Inside a robot's forearm a gear shaft must drive a reducer's input nearly 600 mm away. The two are never perfectly in line. Design the hollow link between them.

Datum: the gear shaft's shoulder. The input's shoulder faces it at 598 mm. From each shoulder a shaft end reaches 40 mm inward: a 49.96 mm pilot, 14 long, with an O-ring; a neck, 12 long; then involute splines, 20° pressure angle, module 0.8, 60 teeth, profile shift +0.125, 49.8 across the tips, 14 long. The input is pushed in blind when the wrist is fitted.

Another tube, 38 mm across, turns inside yours. A lip seal centred at 538 mm runs on a bought hardened ring, 55 bore, 60 outside, 25 wide, which your part carries. A hole of 66 mm there is the tightest place it passes.

Peak torque 27 N m at up to 2,800 rpm, reversing. The splines are packed with paste. 1,000 a year.

The torque is small: in a 58 × 48 mm tube 27 N m makes about 1.3 MPa of shear. Fit and alignment set the sizes.

The tube floats. At 597 mm it has 0.5 mm at each end, and splines at both ends let it tilt slightly between the shafts. 48 mm inside leaves 5 mm all round the inner tube.

It starts as precision tube of 42CrMo4, is turned and bored, and then its splines are shaped from each mouth. A broach would have to run on through the 48 mm bore and groove it all the way. The mouths are bored to 50.04 for the pilots. The grooves reach only 49.96, so the shaping cutter passes without scoring the O-ring's seat. Behind each spline a 4 mm relief lets the cutter run out and gives the chips somewhere to go. The flanks bear under 2 MPa.

Each mouth opens as a cone over its first 5 mm, which leads in a shaft that nobody can see.

Over the last 72 mm the outside is turned to 54.98. The seal's ring slides on, stops at the shoulder and is bonded there.

The model, in CadQuery:

```python
"""The hollow link. z = 0 is its end at the gear shaft, 0.5 mm from that shaft's shoulder; z points to the reducer's input."""

import math
import cadquery as cq


class Tube:
    def __init__(self, outside, spline, engaged, land=()):
        self.outside = outside
        self.spline = spline  # nominal diameter
        self.engaged = engaged  # length of the shafts' teeth
        self.land = land  # diameter and length to which the wrist's end is turned


def polar(radius, angle, centre=(0, 0)):
    return centre[0] + radius * math.cos(math.radians(angle)), centre[1] + radius * math.sin(math.radians(angle))


FOREARM = 1255
LEAD_IN = 0.5
SLIP = 0.04
PRESS = 0.012
BONDED = 0.02  # play of the seal's ring on the tube, which the retaining compound fills
SEAL_RING = (55, 60, 25)
J4_GEAR_X = -160
J4_TUBE = Tube(58, 50, 14, (SEAL_RING[0] - BONDED, 72))
SPLINE_PILOT, SPLINE_NECK, SPLINE_RELIEF, SPLINE_MODULE = 14, 12, 4, 0.8
SPLINE_GROOVE = (1.15, 2.1)
SPLINE_RING_AT = 9
TUBE_GAP, TUBE_FLARE = 0.5, 5


def splined(steps, tube):
    """A shaft with the end that enters a tube: a pilot with the O-ring's groove, the hob's run-out, and the blank for the teeth."""
    d, start, (deep, wide) = tube.spline, steps[-1][1], SPLINE_GROOVE
    groove, teeth = start + SPLINE_RING_AT, start + SPLINE_PILOT + SPLINE_NECK
    return [*steps, (d - SLIP, groove - wide / 2), (d - 2 * deep, groove + wide / 2), (d - SLIP, start + SPLINE_PILOT), (d - 4, teeth), (d - 0.2, teeth + tube.engaged)]


def entry(tube):
    """The length of that end."""
    return SPLINE_PILOT + SPLINE_NECK + tube.engaged


def pilot_from(steps, tube):
    return steps[-1][1] - entry(tube)


def spline_teeth(steps):
    """As many as the blank holds; the profile is shifted by what is left."""
    count, left = divmod(steps[-1][0] / SPLINE_MODULE - 2, 1)
    return int(count), round(left / 2, 3)


J4_GEAR = splined([(124, 20), (72, 53), (65 + PRESS, 71), (63, 124), (60 + PRESS, 137), (60 - SLIP, 164)], J4_TUBE)
J4_FACE = 223
J4_INPUT = splined([(55, 11), (56.5, 70), (55, 104)], J4_TUBE)
J4_INPUT_FROM = 6
J4_TUBE_SPAN = (J4_GEAR_X - pilot_from(J4_GEAR, J4_TUBE) - TUBE_GAP, J4_FACE + J4_INPUT_FROM + pilot_from(J4_INPUT, J4_TUBE) + TUBE_GAP - FOREARM)


def stepped(steps):
    """(r, z) along a row of diameters (d, where it ends) from z = 0, with a lead-in at each outer corner."""
    points, start = [], 0
    for k, (d, end) in enumerate(steps):
        r, eased = d / 2, d / 2 - LEAD_IN
        opens = k == 0 or d - steps[k - 1][0] > 2 * LEAD_IN
        closes = k == len(steps) - 1 or d - steps[k + 1][0] > 2 * LEAD_IN
        points += [(eased, start), (r, start + LEAD_IN)] if opens else [(r, start)]
        points += [(r, end - LEAD_IN), (eased, end)] if closes else [(r, end)]
        start = end
    return points


def flank(module, count, backlash, shift=0):
    """(radius, half the tooth's angle) at four places from the foot to the tip of a 20 degree involute."""
    pitch, angle = module * count / 2, math.radians(20)
    base = pitch * math.cos(angle)
    foot, tip = max(base, pitch + (shift - 1.25) * module), pitch + (shift + 1) * module
    half = ((math.pi / 2 + 2 * shift * math.tan(angle)) * module - backlash) / 2 / pitch + math.tan(angle) - angle
    radii = [foot + (tip - foot) * share for share in (0, 0.2, 0.55, 1)]
    return [(r, math.degrees(half - math.tan(math.acos(base / r)) + math.acos(base / r))) for r in radii]


def spline_bore(tube):
    """The outline of the shaped grooves; one stands on +X."""
    count, shift = spline_teeth(splined([(0, 0)], tube))
    _, *side, (_, tip) = flank(SPLINE_MODULE, count, 0, shift)
    side.append(((tube.spline - SLIP) / 2, tip))
    groove = [(r, -a) for r, a in side] + side[::-1]
    return [polar(r, a + k * 360 / count) for k in range(count) for r, a in groove]


def tube_profiles(tube, span):
    """Outside and inside. Each end is flared to a rim of 1, bored for its shaft's pilot, and relieved where the shaping cutter runs out."""
    length = span[0] - span[1]
    outside = [(tube.outside, length - tube.land[1]), (tube.land[0], length)] if tube.land else [(tube.outside, length)]
    seat, bore, relief, end = (tube.spline + SLIP) / 2, tube.spline / 2 - 1, tube.spline / 2 + 0.3, entry(tube) + 1
    mouth = [(seat, TUBE_FLARE), (seat, SPLINE_PILOT), (bore + 0.3, SPLINE_PILOT), (bore, SPLINE_PILOT + 0.3),
             (bore, end), (relief, end), (relief, end + SPLINE_RELIEF), (bore, end + SPLINE_RELIEF)]
    return stepped(outside), [(outside[0][0] / 2 - 1, 0), *mouth, *[(r, length - z) for r, z in mouth[::-1]], (outside[-1][0] / 2 - 1, length)]


def broached(tube, span):
    """From where to where the grooves are shaped at each end."""
    length, deep = span[0] - span[1], entry(tube) + SPLINE_RELIEF / 2
    return (0, deep), (length - deep, length)


tube = J4_TUBE
span = J4_TUBE_SPAN

outside, inside = tube_profiles(tube, span)
result = cq.Workplane("XZ").polyline(outside + inside[::-1]).close().revolve(360, (0, 0, 0), (0, 1, 0))
for start, end in broached(tube, span):
    grooves = cq.Workplane("XY", origin=(0, 0, start)).polyline(spline_bore(tube)).close().extrude(end - start)
    result = result.cut(grooves)
```
